A drive motor on our robot is bolted up at its shaft end; its far end hangs free and needs a support down to the deck. That support is your part. We'll make two a year.

Take the motor's end face and axis as datum. The axis is 97 mm above the deck. In the end face are two M6 threads on a 90 mm circle, 45° either side of straight down. The deck has two 6.6 holes, 15 mm in from the end face under the motor, and 25 either side of the axis. The motor is 108 across.

The whole motor slides 7 mm one way and 6 the other, square to its shaft, to set a belt, and is then clamped. It weighs 4.3 kg. Half of that at five times its weight is about 105 N.

With only 105 N to carry, 3 mm S235 is plenty, laser cut and bent to an angle. The load stands about 15 mm from the deck bolts: 1,600 Nmm, which is about 30 MPa even on the 36 mm left beside the window.

The upright is 90 wide and stops 75 above the deck, just over the two lower motor screws, which sit 65 up. A round saddle of radius 36 keeps it clear of the middle of the motor's end and leaves 5.5 mm of metal beside each screw hole. A window below lightens it.

The foot is 30 long and turns in under the motor, where the deck holes are, so only the plate and its screw heads stick out past the end. Two slots, 7 wide, let it slide 7 mm either way with the motor. The screw holes are also 7, for M6, so the plate can settle flat on the deck before it is clamped and doesn't strain the motor.

The model, in FreeCAD:

```python
"""Tail plate. Its back lies on x = 0; the foot points to +x, under the motor.

The deck is z = 0. The motor's end face lies on x = 3, and its axis on y = 0, z = 97.
"""

import math

import FreeCAD as App
import Part
from FreeCAD import Vector

SIDES = (-1, 1)
PLATE_T, BASE_Z = 5, 19
DECK_Z = BASE_Z + PLATE_T
WINDOW_R = 10
MOTOR_Z = 121
MOTOR_PCD = 90
MOUNT_H = MOTOR_Z - DECK_Z
MOUNT_SLACK, MOUNT_TAKE_UP = 8, 6  # only their sum counts here: the slots are centred, and give 7 either way
TAIL_T, TAIL_R, TAIL_W, TAIL_H, TAIL_FOOT, TAIL_SADDLE_R, TAIL_WINDOW = 3, 3, 90, 75, 30, 36, (54, 30)  # an angle carries the motor's far end
TAIL_BOLT_X, TAIL_BOLT_Y, TAIL_HOLE = 18, 25, 7


def bent_section(t, r, foot, height):
    """An angle bent from plate: the upright stands on x = 0, the foot lies on z = 0 and points to +x."""
    c = r + t  # both bends share this centre
    inner = c - r * math.sqrt(0.5)
    outer = c - c * math.sqrt(0.5)
    edges = [
        Part.LineSegment(Vector(c, 0, 0), Vector(foot, 0, 0)).toShape(),
        Part.LineSegment(Vector(foot, 0, 0), Vector(foot, 0, t)).toShape(),
        Part.LineSegment(Vector(foot, 0, t), Vector(c, 0, t)).toShape(),
        Part.Arc(Vector(c, 0, t), Vector(inner, 0, inner), Vector(t, 0, c)).toShape(),
        Part.LineSegment(Vector(t, 0, c), Vector(t, 0, height)).toShape(),
        Part.LineSegment(Vector(t, 0, height), Vector(0, 0, height)).toShape(),
        Part.LineSegment(Vector(0, 0, height), Vector(0, 0, c)).toShape(),
        Part.Arc(Vector(0, 0, c), Vector(outer, 0, outer), Vector(c, 0, 0)).toShape(),
    ]
    return Part.Face(Part.Wire(edges))


def tail_screws():
    """The lower two of the motor's circle."""
    d = MOTOR_PCD / 2 * math.sqrt(0.5)
    return [Vector(0, s * d, MOUNT_H - d) for s in SIDES]


def tail_face():
    """The tail plate's upright, from the deck up."""
    face = Part.makeBox(TAIL_FOOT, TAIL_W, TAIL_H, Vector(0, -TAIL_W / 2, 0))
    top = [e for e in face.Edges
           if e.BoundBox.XLength > TAIL_FOOT / 2 and e.CenterOfMass.z > TAIL_H - 0.01]
    face = face.makeFillet(TAIL_FOOT / 4, top)

    along_x = Vector(1, 0, 0)
    cuts = [Part.makeCylinder(TAIL_SADDLE_R, TAIL_FOOT, Vector(0, 0, MOUNT_H), along_x)]
    for p in tail_screws():
        cuts.append(Part.makeCylinder(TAIL_HOLE / 2, TAIL_FOOT, p, along_x))

    width, height = TAIL_WINDOW
    window = Part.makeBox(TAIL_FOOT, width, height, Vector(0, -width / 2, height / 2))
    corners = [e for e in window.Edges if e.BoundBox.XLength > TAIL_FOOT / 2]
    cuts.append(window.makeFillet(WINDOW_R, corners))
    return face.cut(cuts)


def tail_slots():
    """The foot's slots, as seen from above."""
    r = TAIL_HOLE / 2
    half = (MOUNT_SLACK + MOUNT_TAKE_UP) / 2
    x0, x1 = TAIL_BOLT_X - r, TAIL_BOLT_X + r
    slots = []
    for s in SIDES:
        y0, y1 = s * TAIL_BOLT_Y - half, s * TAIL_BOLT_Y + half
        edges = [
            Part.LineSegment(Vector(x1, y0, 0), Vector(x1, y1, 0)).toShape(),
            Part.Arc(Vector(x1, y1, 0), Vector(TAIL_BOLT_X, y1 + r, 0), Vector(x0, y1, 0)).toShape(),
            Part.LineSegment(Vector(x0, y1, 0), Vector(x0, y0, 0)).toShape(),
            Part.Arc(Vector(x0, y0, 0), Vector(TAIL_BOLT_X, y0 - r, 0), Vector(x1, y0, 0)).toShape(),
        ]
        slots.append(Part.Face(Part.Wire(edges)))
    return slots


section = bent_section(TAIL_T, TAIL_R, TAIL_FOOT, MOUNT_H)
plate = section.translated(Vector(0, -TAIL_W, 0)).extrude(Vector(0, 2 * TAIL_W, 0))
plate = plate.common(tail_face())
plate = plate.cut([slot.extrude(Vector(0, 0, TAIL_T)) for slot in tail_slots()])

result = plate.removeSplitter()
Part.show(result)
```
